The swivel pin of a small caster under a household robot; 100,000 are needed yearly. Heights are from the floor, on the swivel axis.
- Join firmly to a plastic fork, whose boss runs from 17.1 to 22 mm. Its bore can follow the pin.
- Turn freely in a plastic socket of 4.2 mm bore, from 22.6 to 37 mm.
- Hold the caster in when the robot is lifted, yet let the owner pull it out by hand to clear hair.
- Stay clear of the 15 mm roller below, whose axle lies 7.5 high and 6 behind the axis. Above the socket there is room up to 45 mm.
- Bear 22 N upward at the roller, together with 22 N sideways at 9 mm height.
- Resist water from mopping.

Holding on and letting go are both done by an O-ring in a groove at the top. The groove starts 0.1 mm above the socket. A 3.2 x 0.8 mm ring stands 4.8 mm wide there, against the 4.2 mm bore, so it carries the caster's weight but squeezes through at a firm pull.

The shank is 4 mm, which leaves 0.2 mm of running play. The worst bending is at the socket's mouth: 22 x 6 + 22 x 13.6 = 431 N mm, or 69 MPa in a 4 mm section. Stainless 304 bears about 205 MPa and doesn't rust.

The pin is headed from wire, with knurl and groove rolled, so nothing is cut. A smooth shank in the fork's 3.92 mm bore would hold by 0.08 mm of squeeze alone, which fades as the plastic creeps. So a straight knurl runs from 17.6 to 21.5 mm, 4.16 mm over its ridges, which cut their way into the bore. The 6.4 mm head, 1.2 mm thick, stops the pin against the underside of the boss and clears the roller's top by 0.9 mm. The total length under the head is 23 mm, with a chamfer to find the socket.

The part in CadQuery (millimetres):

```python
"""Caster stem. z = 0 is where the head meets the shank, 17.1 above the floor."""

import cadquery as cq

SOCKET_TOP = 37
STEM_D = 4
STEM_Z = 17.1

STEM_HEAD, STEM_GROOVE, STEM_L = (6.4, 1.2), (3.2, SOCKET_TOP + 0.1 - STEM_Z, 1.4), 23  # an O-ring in the groove seals nothing: it snaps out above the socket
KNURL, KNURL_START, KNURL_END = 0.08, 17.6 - STEM_Z, 21.5 - STEM_Z  # height a side; it lies within the fork's boss

r, (head, high), (neck, at, wide) = STEM_D / 2, STEM_HEAD, STEM_GROOVE
stem = (
    cq.Workplane("XZ")
    .polyline([(0, -high), (head / 2 - 0.3, -high), (head / 2, 0.3 - high), (head / 2, 0), (r, 0), (r, at), (neck / 2, at), (neck / 2, at + wide), (r, at + wide), (r, STEM_L - 0.4), (r - 0.4, STEM_L), (0, STEM_L)])
    .close()
    .revolve(360, (0, 0), (0, 1))
)

# Straight ridges that cut their way into the fork's bore
ridges = (
    cq.Workplane("XY", origin=(0, 0, KNURL_START))
    .polarArray(r, 0, 360, 12)
    .rect(2 * KNURL, 0.2)
    .extrude(KNURL_END - KNURL_START)
)

result = stem.union(ridges)
```
